We want the drive motor inside the wheel's axle, so the axle must be fixed and hollow. Four a year.

Distances are from the leg's face, positive towards the wheel:
- Leg: a recess 60 across and 2 deep, with four M4x30 screws on a 52 mm circle that reach 12 into your part.
- Motor: enters from the leg, 42 across. Its front face lies at 30, with a 25 mm pilot and four M4 threads on a 35 mm circle.
- Coupling on its shaft: set screw at 49, tightened from the side before the wheel goes on.
- Wheel bearings, 50 x 65 x 7: at 27 to 34 and 54 to 61, held by a 50 x 2 circlip.
- V-ring: seat 58, fitted width 7, lip running on the wheel at 27.
- Hub cap: from 69.5, but its coupling tongue, 33 across, reaches into your bore as far as 65.

Loads: 300 N upwards at 50, and 150 N sideways at the tyre's foot, 80 below the axis. Mud.

The motor sets the diameters. A 43 mm bore clears it, and 50 mm bearings leave a wall of 3.5 mm. At the inner bearing, 300 x 23 + 150 x 80 = 18,900 N mm acts on 5,540 mm³, only 3.4 MPa, so 6061 is ample.

It is turned hollow from both ends. A 5 mm wall stays between the bores, at 30 to 35; the motor is centred in it and screwed to it from the wheel's side. Both bearing seats and the circlip's groove are cut in one chucking, so they run true. The seats are 49.98 mm and the inner rings slide on. The circlip's groove begins 0.2 mm past the outer bearing and is 0.15 mm wider than the clip, so the wheel has 0.35 mm of end play.

Towards the leg the outside is 60 mm, to fit the recess. A step down to 58 sets the V-ring's width. A 5 mm hole through the side at 49 lets a key reach the set screw. The end at 68.5 stays 1 mm off the hub cap. The piece is anodised.

The part in CadQuery (millimetres):

```python
"""Axle housing. A fixed, hollow axle: the gear motor lies inside it and the wheel's bearings run on it, so the motor's shaft carries torque only.

z runs along the axle towards the wheel. Its zero is the steering axis, 25 mm from the leg's face, so the brief's distances are z + 25.
"""

import cadquery as cq

PITCH = {3: 0.5, 4: 0.7, 5: 0.8, 6: 1, 8: 1.25, 10: 1.5}
TAP_DRILL = {3: 2.5, 4: 3.3, 5: 4.2, 6: 5, 8: 6.8}
CLEAR = {3: 3.4, 4: 4.5, 5: 5.5, 6: 6.6, 8: 9}
LEAD_IN = 0.5
WHEEL_W = 60
TRACK = 280
STEER_X = 115  # the steering axis, 25 inside the tyre's middle
WHEEL_X = TRACK / 2 - STEER_X
MUD_BESIDE = 20
B6810 = (50, 65, 7)
SLIDING, END_FLOAT = 0.02, 0.2  # off a shaft that a ring or hub slides on (g6); from the outer bearing to the circlip's groove
MOTOR_D, MOTOR_PILOT, MOTOR_PCD = 42, 25, 35
LEG_X = WHEEL_X - WHEEL_W / 2 - MUD_BESIDE
LEG_SEAT = 2
MOTOR_HOLE = MOTOR_D + 1
HUB_D, HUB_PCD, HUB_THREAD, HUB_SHOULDER, HUB_END = 60, 52, 13.5, (54, 1), 43.5
MOTOR_AT, MOTOR_WALL, WHEEL_BEARINGS = 5, 5, (2, 29)
CIRCLIP, CIRCLIP_GROOVE, CIRCLIP_AT = (47, 56, 2), 2.15, WHEEL_BEARINGS[1] + B6810[2] + END_FLOAT  # DIN 471, 50
SEAL_SEAT = 58
SEAL_H = 7
COUPLING_SET = 24


def steps(*lands):
    """The (r, z) line through lands (diameter, from, to), with a lead-in at both ends."""
    line = []
    for k, (d, a, b) in enumerate(lands):
        line += [(d / 2 - LEAD_IN, a), (d / 2, a + LEAD_IN)] if not k else [(d / 2, a)]
        line += [(d / 2, b - LEAD_IN), (d / 2 - LEAD_IN, b)] if k == len(lands) - 1 else [(d / 2, b)]
    return line


def bores(*lands):
    """The (r, z) line through the lands of a bore, with a lead-in at both mouths."""
    line = [(d / 2, z) for d, a, b in lands for z in (a, b)]
    (r0, z0), (r1, z1) = line[0], line[-1]
    return [(r0 + LEAD_IN, z0), (r0, z0 + LEAD_IN), *line[1:-1], (r1, z1 - LEAD_IN), (r1 + LEAD_IN, z1)]


def tap(body, pcd, m, depth):
    """Blind threads, drilled three pitches deeper."""
    body = body.polarArray(pcd / 2, 45, 360, 4).hole(m, depth)
    return body.polarArray(pcd / 2, 45, 360, 4).hole(TAP_DRILL[m], depth + 3 * PITCH[m])


HUB_START, HUB_STEP, HUB_JOURNAL = LEG_X - LEG_SEAT, WHEEL_BEARINGS[0] - HUB_SHOULDER[1], B6810[0] - SLIDING
HUB_GROOVE, SEAL_AT = (CIRCLIP[0], CIRCLIP_AT, CIRCLIP_AT + CIRCLIP_GROOVE), WHEEL_BEARINGS[0] - SEAL_H
HUB_LINE = steps((HUB_D - 0.04, HUB_START, SEAL_AT), (SEAL_SEAT, SEAL_AT, HUB_STEP), (HUB_SHOULDER[0], HUB_STEP, WHEEL_BEARINGS[0]),
                 (HUB_JOURNAL, WHEEL_BEARINGS[0], HUB_GROOVE[1]), HUB_GROOVE, (HUB_JOURNAL, HUB_GROOVE[2], HUB_END))
HUB_BORES = bores((MOTOR_HOLE, HUB_START, MOTOR_AT), (MOTOR_PILOT + 0.05, MOTOR_AT, MOTOR_AT + MOTOR_WALL), (MOTOR_HOLE, MOTOR_AT + MOTOR_WALL, HUB_END))

housing = cq.Workplane("XZ").polyline(HUB_LINE + HUB_BORES[::-1]).close().revolve(360, (0, 0, 0), (0, 1, 0))
housing = tap(housing.copyWorkplane(cq.Workplane("YX", origin=(0, 0, HUB_START))), HUB_PCD, 4, HUB_THREAD)
housing = (
    housing.copyWorkplane(cq.Workplane("XY", origin=(0, 0, MOTOR_AT + MOTOR_WALL)))
    .polarArray(MOTOR_PCD / 2, 45, 360, 4)
    .hole(CLEAR[4], MOTOR_WALL)
)
housing = (
    housing.copyWorkplane(cq.Workplane("ZX", origin=(0, B6810[0] / 2, COUPLING_SET)))
    .pushPoints([(0, 0)])
    .cskHole(5, 5 + 2 * LEAD_IN, 90, B6810[0] / 2)  # lets a key reach the coupling's set screw
)

result = housing
```
